A drone's body narrows behind its cargo into a slim tail, and this piece is the tail's underside. It sheds rain and guides air at 15 m/s.

All positions are from the ground under the aircraft's centre (x right, y aft, z up, mm):

- Front edge at y 125, bonded over a 7 mm lap that projects from the front shell. Top edge at z 425, against the upper tail, which has M3 inserts there at x ±30, y 362 and x ±23, y 465. Rear end near y 500.
- An arm of 32 diameter runs aft on x 0, z 425. Where it leaves the tail it bends up to 4.3 up or down.
- A beam above has its underside at z 282, y 225, with M3 threads at x ±32.
- Two legs, 25 × 4, leave sideways at y 225, z 280. Their bolts, at x ±46 and ±62, are tightened from below.
- A rangefinder at x −16, y 284 looks down through two 11 mm lenses, 13 apart.
- 0 to 40 °C. 40 pieces a year.

A tapering skin with bosses at several heights suits powder printing at this volume, so it is PA12 with a 1.5 mm wall, printed on end and painted.

The arm must never rub. Its opening is an upright slot, 34 mm wide, of which this piece holds the lower 22 mm. That leaves 6 mm under the arm for 4.3 mm of bending, and 1 mm at each side.

Two bosses reach up to the beam. They are open from below for the screw heads and keep a 3 mm floor. Four similar bosses at the seam take screws up into the upper tail. All have holes drawn out to 8 mm lengthwise, for print scatter and growth with heat.

A 7 mm lip along the seam stands inside the upper tail and locates it. The legs pass through openings 27 × 12 mm, and 10 mm holes admit the key for their bolts. The rangefinder sees through a slot of 30 × 17 mm, which clears its lenses by 3 mm.

CAD program (CadQuery, mm):

```python
"""Lower tail."""

import math
import cadquery as cq

SIDES = (1, -1)
ARM_Z, REACH = 425, 722
ARM_D = 32
TAIL_PLAY, TAIL_FLEX = 1, 6  # room beside the rear arm where it leaves the pod, and above and below for its bending
CLAMP_RADII = (44, 98)
POD_ROWS = [
    (-247, 244, 262, 72, 77, 78, 77, 72, 5, 5),
    (-228, 226, 293, 76, 90, 91, 90, 76, 14, 28),
    (-198, 220, 342, 83, 102, 104, 103, 82, 22, 48),
    (-168, 220, 391, 90, 110, 113, 110, 91, 24, 48),
    (-152, 220, 414, 94, 114, 117, 113, 96, 24, 46),
    (-125, 220, 432, 99, 120, 123, 118, 101, 24, 38),
    (-70, 220, 454, 107, 130, 133, 126, 106, 25, 32),
    (10, 220, 473, 112, 136, 140, 133, 111, 26, 30),
    (100, 220, 480, 108, 133, 138, 131, 109, 28, 30),
    (225, 255, 474, 82, 106, 113, 105, 79, 28, 32),
    (340, 331, 463, 46, 66, 71, 66, 44, 22, 24),
    (420, 382, 457, 22, 36, 39, 36, 22, 15, 14),
    (497, 398, 453, 18, 27, 29, 27, 18, 10, 10)]
WALL, LAP_GAP, LAP = 1.5, 0.3, 7
JOINT_Y = 125  # each shell is two bonded prints
LIP_Y = (-40, 340)
TAIL_SCREWS, BOSS_D, BOSS_BORE, BOSS_FLOOR = [(30, 362), (23, 465)], 11, 8.2, 3
SHELL_HOLE, SHELL_SLOT = 4, 4  # screw holes are wide, and drawn out lengthwise for the prints' scatter and their growth with heat
MIDDLE_Y = 10
LEGS = {"front": (MIDDLE_Y - 215, 232), "rear": (MIDDLE_Y + 215, 280)}  # y, and the height of the leg's level upper end, at the middle of its thickness
LEG_W = 25
LEG_T = 4
LEG_BOLTS_X = (46, 62)
BEAM_SHELL_X = 32
DECK_Z = 309
FINDER_X = -16
FINDER_Y = 284


def upright(d, x, y, z0, z1):
    return cq.Workplane("XY", origin=(x, y, z0)).circle(d / 2).extrude(z1 - z0)


def oblong(d, x, y, z0, z1):
    """An upright that is drawn out along y."""
    return cq.Workplane("XY", origin=(x, y, z0)).slot2D(SHELL_SLOT + d, d, 90).extrude(z1 - z0)


def brick(x=(-200, 200), y=(-300, 550), z=(150, 550)):
    (x0, x1), (y0, y1), (z0, z1) = sorted(x), sorted(y), sorted(z)
    return cq.Workplane("XY", origin=(x0, y0, z0)).box(x1 - x0, y1 - y0, z1 - z0, centered=False)


def mirrored(half):
    return half + [(-x, y) for x, y in half[::-1]]


def pod_stations(count=36):
    """Rows at even steps, on curves that pass through POD_ROWS and never overshoot them."""
    rows = POD_ROWS
    steps = [math.dist(a[:3], b[:3]) for a, b in zip(rows, rows[1:])]
    run = [0]
    for h in steps:
        run.append(run[-1] + h)
    rates = [[(v - u) / h for u, v in zip(a, b)] for a, b, h in zip(rows, rows[1:], steps)]
    slopes = [rates[0], *([2 * p * q / (p + q) if p * q > 0 else 0 for p, q in zip(a, b)] for a, b in zip(rates, rates[1:])), rates[-1]]
    stations = []
    for i in range(count):
        s = i * run[-1] / (count - 1)
        k = min(sum(r <= s for r in run), len(steps)) - 1
        t, h = (s - run[k]) / steps[k], steps[k]
        stations.append([(1 + 2 * t) * (1 - t) ** 2 * a + t * (1 - t) ** 2 * h * p + t * t * (3 - 2 * t) * b + t * t * (t - 1) * h * q
                         for a, b, p, q in zip(rows[k], rows[k + 1], slopes[k], slopes[k + 1])])
    return stations


def pod_corners(row):
    y, belly, roof, at_belly, at_chine, at_waist, at_shoulder, at_roof, rise, drop = row
    half = [(at_belly, belly), (at_chine, belly + rise), (at_waist, (belly + rise + roof - drop) / 2), (at_shoulder, roof - drop), (at_roof, roof)]
    return [cq.Vector(x, y, z) for x, z in mirrored(half)]


def section(keel, poles):
    """A closed cubic B-spline around the poles, drawn from the keel as its origin so that the belly stays flat."""
    poles = [p - keel for p in poles]
    start = cq.Vector(0, 0, 0)
    points = [(a + b * 4 + c) / 6 for a, b, c in zip(poles, poles[1:], poles[2:])]
    points[0] += (poles[0] - poles[1]) / 12
    points[-1] += (poles[-1] - poles[-2]) / 12
    edge = cq.Edge.makeSpline(
        [start, *points, start],
        tangents=[poles[0] * 3, poles[-1] * -3],
        parameters=[float(i) for i in range(len(poles))],
        scale=False)
    return cq.Wire.assembleEdges([edge]).moved(cq.Location(keel))


def pod(inset=0.0, blend=16):
    """The pod as one solid, inset from its skin: flat roof and belly, blended chamfers, full flanks."""
    rings = [pod_corners(row) for row in pod_stations()]
    sections = []
    for k, ring in enumerate(rings):
        drift = [(b - a) / (b.y - a.y) for a, b in zip(rings[max(k - 1, 0)], rings[min(k + 1, len(rings) - 1)])]
        ring = [p + d * (inset * ((k == 0) - (k == len(rings) - 1))) for p, d in zip(ring, drift)]
        ways = [(b - a).normalized() for a, b in zip(ring, ring[1:] + ring[:1])]
        corners, poles = [], []
        for i, p in enumerate(ring):
            n0, n1 = (cq.Vector(-w.z, 0, w.x) for w in (ways[i - 1], ways[i]))
            d0, d1 = (inset * math.hypot(1, n.dot(drift[i])) for n in (n0, n1))
            c, waist = n0.dot(n1), i % 5 == 2
            corners.append(p + ((n0 * d0 + n1 * d1) / 2 if waist else (n0 * (d0 - c * d1) + n1 * (d1 - c * d0)) / (1 - c * c)))
        for i, p in enumerate(corners):
            before, after = ((corners[j] - p) * min(0.42, blend / (ring[j] - ring[i]).Length) for j in (i - 1, (i + 1) % len(ring)))
            poles += [p] if i % 5 == 2 else [p + before, p, p + after]
        keel = (corners[0] + corners[-1]) / 2
        sections.append(section(keel, poles))
    return cq.Workplane(obj=cq.Solid.makeLoft(sections))


def skin(region, lap, root):
    """The pod's wall within a region, with a lap that grows from its root and slips inside the next piece."""
    piece = pod().intersect(region)
    piece = piece.union(pod(WALL + LAP_GAP).intersect(lap))
    return piece.cut(pod(WALL).cut(root)).cut(pod(2 * WALL + LAP_GAP))


leg_y, leg_z = LEGS["rear"]
beam_z = leg_z + LEG_T / 2
tail_spots = [(side * x, y) for x, y in TAIL_SCREWS for side in SIDES]
lip = brick(y=(JOINT_Y + LAP + 3, LIP_Y[1]), z=(ARM_Z, ARM_Z + LAP))
root = brick(y=(JOINT_Y + LAP + 2, LIP_Y[1] + 1), z=(ARM_Z - LAP, 550))
wall = skin(brick(y=(JOINT_Y, 550), z=(150, ARM_Z)), lip, root)
bosses = [(s * BEAM_SHELL_X, leg_y, beam_z) for s in SIDES] + [(x, y, ARM_Z) for x, y in tail_spots]

boss_room = pod(WALL / 2)
posts = [oblong(BOSS_D, x, y, 200, z).intersect(boss_room) for x, y, z in bosses]

holes = [oblong(BOSS_BORE, x, y, 200, z - BOSS_FLOOR).union(oblong(SHELL_HOLE, x, y, 210, z + 1)) for x, y, z in bosses]
holes += [upright(10, s * x, leg_y, 200, leg_z) for s in SIDES for x in LEG_BOLTS_X]
holes += [brick((s * 80, s * 130), (leg_y - LEG_W / 2 - 1, leg_y + LEG_W / 2 + 1), (leg_z - 8, leg_z + 4)) for s in SIDES]
arm_hole = (
    cq.Workplane("XZ", origin=(0, CLAMP_RADII[1], ARM_Z))
    .slot2D(ARM_D + 2 * TAIL_FLEX, ARM_D + 2 * TAIL_PLAY, 90)
    .extrude(-REACH)
)
holes.append(arm_hole)

# for the rangefinder
finder_hole = (
    cq.Workplane("XY", origin=(FINDER_X, FINDER_Y, DECK_Z + 10))
    .slot2D(30, 17).extrude(-60)
)

result = (
    wall
    .union(cq.Workplane().newObject([post.val() for post in posts]))
    .cut(cq.Workplane().newObject([hole.val() for hole in holes]))
    .cut(finder_hole)
)
```
